Carries the left end of a crossbar that bears four forks with glass. A second hand passes underneath.

- Datum: beam's middle plane y = 0; x = 0 at the crossbar's front face, x to the rear; z = 0 on top of the supporting wing.
- The wing, 50 mm thick, ends at y = -1190 and there reaches from x = 137 to 284.
- The crossbar's underside is at z = 121. It is 284 mm deep in x, ends at y = -1230, and is solid outside y = -1155.
- The other hand sweeps past out to y = -1015, and its glass out to y = -1145 at z = 89. Neither may be touched.
- Load: 0.6 kN down and 320 N m tipping forward.
- The crossbar must go back to the same place after removal.
- High vacuum, 0 to 80 °C.
- 12 a year.

The wing ends short of the crossbar's end, so the bracket is an L: a foot on the wing and an upright further out. The whole piece stays outside y = -1149, which leaves 134 mm to the passing hand. The upright clears its glass by 55 mm.

The foot is 44 mm thick. Three M10 screws go down through it into the wing, 50 mm apart. Tipping pulls on the rear one with about 320 / 0.1 = 3.2 kN, which is light for M10. The upright is 40 mm thick and 284 mm long, as deep as the crossbar, so it supports the full depth against the forks' twist.

Three M10 threads in its top lie 115 mm apart under the crossbar's solid end. A dowel beside them locates the bar. All four holes are blind, so the screws must be vented ones. They don't help the dowel's hole: there the pressed pin would shut in air, which would leak slowly into the vacuum. So a 3 mm hole runs from the outer face at x = 112, z = 104, into the room under the pin. The pin is pressed in 15 mm, to z = 106, and so stops 0.5 mm above this vent. The outer face has shallow panel recesses and a 5 mm chamfer on top.

It is sawn from 6061 flat bar and milled from four sides.

The part in build123d (millimetres):

```python
"""Left bracket. The crossbar's front face, x = 0 in the brief, is at x = 1553 here; y and z are as in the brief."""

import math
from build123d import *

PITCH = {3: 0.5, 4: 0.7, 5: 0.8, 6: 1, 8: 1.25, 10: 1.5, 12: 1.75, 16: 2, 24: 3}
CORE = {3: 2.5, 4: 3.3, 5: 4.2, 6: 5, 8: 6.8, 10: 8.5, 12: 10.2, 16: 14, 24: 21}
CLEAR = {3: 3.4, 4: 4.5, 5: 5.5, 6: 6.6, 8: 9, 10: 11, 12: 13.5, 16: 17.5}
DOWEL_D = 10
DOWEL_IN = 16
DOWEL_PRESS = 9.98


def pm(*sizes):
    """Each size on both sides of the middle."""
    return sorted({s * k for s in sizes for k in (-1, 1)})


def grid(xs, ys):
    return [(x, y) for x in xs for y in ys]


FLANGE_TOP = 1190
GLASS_Z = (FLANGE_TOP + 655, FLANGE_TOP + 755)
PAD_H = 13
HOLDER_H = 44
HOLDER_SKIN = 12
BAR_X, BAR_END, BAR_FLOOR = 1553, 1837, 20
BAR_MID, BAR_W = (BAR_X + BAR_END) / 2, BAR_END - BAR_X
SHIM_T = 3
HOLDER_Z = [z - PAD_H + HOLDER_SKIN - HOLDER_H for z in GLASS_Z]
LOWER_BAR_Z, UPPER_BAR_Z = (z - SHIM_T - BAR_FLOOR for z in HOLDER_Z)
WING_Z = FLANGE_TOP + 516
WING_T = 50
BRACKET_Y, BRACKET_WEB, BRACKET_FOOT = (1149, 1240), 40, 44
BRACKET_FOOT_HOLES, BRACKET_TOP_HOLES = grid((1715, 1765, 1815), [1170]), grid((1580, BAR_MID, 1810), [1212])
BRACKET_DOWEL = (1665, 1212)
UP = (0, 0, 1)
CUT = Mode.SUBTRACT


def outline(points, plane=Plane.XY):
    """A face through corners (u, v) or (u, v, radius)."""
    if sum(a[0] * b[1] - b[0] * a[1] for a, b in zip(points, points[1:] + points[:1])) < 0:
        points = points[::-1]
    corners = []
    for before, here, after in zip(points[-1:] + points[:-1], points, points[1:] + points[:1]):
        p, radius = Vector(here[:2]), here[2] if len(here) > 2 else 0
        a, b = (Vector(before[:2]) - p).normalized(), (Vector(after[:2]) - p).normalized()
        half = math.radians(a.get_angle(b)) / 2
        back = radius / math.tan(half)
        corners.append((p + a * back, p + (a + b).normalized() * (radius / math.sin(half) - radius), p + b * back) if radius else (p,))
    edges = []
    for corner, following in zip(corners, corners[1:] + corners[:1]):
        if len(corner) == 3:
            edges.append(Edge.make_three_point_arc(*corner))
        if (following[0] - corner[-1]).length > 1e-6:
            edges.append(Edge.make_line(corner[-1], following[0]))
    return Face(Wire(edges)).moved(Location(plane))


def at_x(x):
    """Sketch in (y, z), extruded toward +x."""
    return Plane.YZ.offset(x)


def at_y(y):
    """Sketch in (x, z), extruded toward -y."""
    return Plane.XZ.offset(-y)


def box(u0, u1, v0, v1, radius=0):
    return [(u0, v0, radius), (u1, v0, radius), (u1, v1, radius), (u0, v1, radius)]


def centred(u, v, long, wide, radius=0):
    return box(u - long / 2, u + long / 2, v - wide / 2, v + wide / 2, radius)


def mouths(points, out):
    return [Location(Plane(origin=p, z_dir=out)) for p in points]


def top(points, z):
    return mouths([(x, y, z) for x, y in points], UP)


def bore(places, steps):
    """Cuts a hole of steps (radius, depth) at each mouth."""
    points = [(0, 0)] + [(r, -depth) for r, depth in steps] + ([(0, -steps[-1][1])] if steps[-1][0] else [])
    tool = Solid.revolve(outline(points, Plane.XZ), 360, Axis.Z)
    with Locations(*places):
        add(tool, mode=CUT)


def through(places, d, depth, chamfer=0):
    bore(places, ([(d / 2 + chamfer, 0), (d / 2, chamfer)] if chamfer else [(d / 2, 0)]) + [(d / 2, depth)])


def blind(places, d, depth, pilot, deeper):
    bore(places, [(d / 2, 0), (d / 2, depth), (pilot / 2, depth), (pilot / 2, depth + deeper), (0, depth + deeper + 0.3 * pilot)])


def tapped(places, d, depth):
    blind(places, d, depth, CORE[d], 3 * PITCH[d])


def dowelled(places, d=DOWEL_PRESS):
    blind(places, d, DOWEL_IN + 1.5, DOWEL_D - 0.2, 0.5)


def make_right_bracket():
    (inner, outer), high = BRACKET_Y, UPPER_BAR_Z - WING_Z - WING_T
    web = outer - BRACKET_WEB
    with BuildPart() as part:
        extrude(outline([(inner, 0), (outer, 0), (outer, high - 5), (outer - 5, high), (web, high), (web, BRACKET_FOOT), (inner, BRACKET_FOOT)], at_x(BAR_X)), BAR_W)
        extrude(outline(centred(BAR_MID, 78, 240, 60, 7), at_y(outer)), 2, mode=CUT)
        extrude([outline(centred(BAR_MID + x, 78, 80, 36, 7), at_y(outer)) for x in pm(55)], 8, mode=CUT)
        through(top(BRACKET_FOOT_HOLES, BRACKET_FOOT), CLEAR[10], BRACKET_FOOT)
        tapped(top(BRACKET_TOP_HOLES, high), 10, 27)
        dowelled(top([BRACKET_DOWEL], high))
        through(mouths([(BRACKET_DOWEL[0], outer, high - DOWEL_IN - 1)], (0, 1, 0)), 3, outer - BRACKET_DOWEL[1])  # vents the room under the pressed dowel
    return part.part


with BuildPart() as part:
    add(mirror(make_right_bracket(), Plane.XZ, mode=Mode.PRIVATE))

result = part.part
```
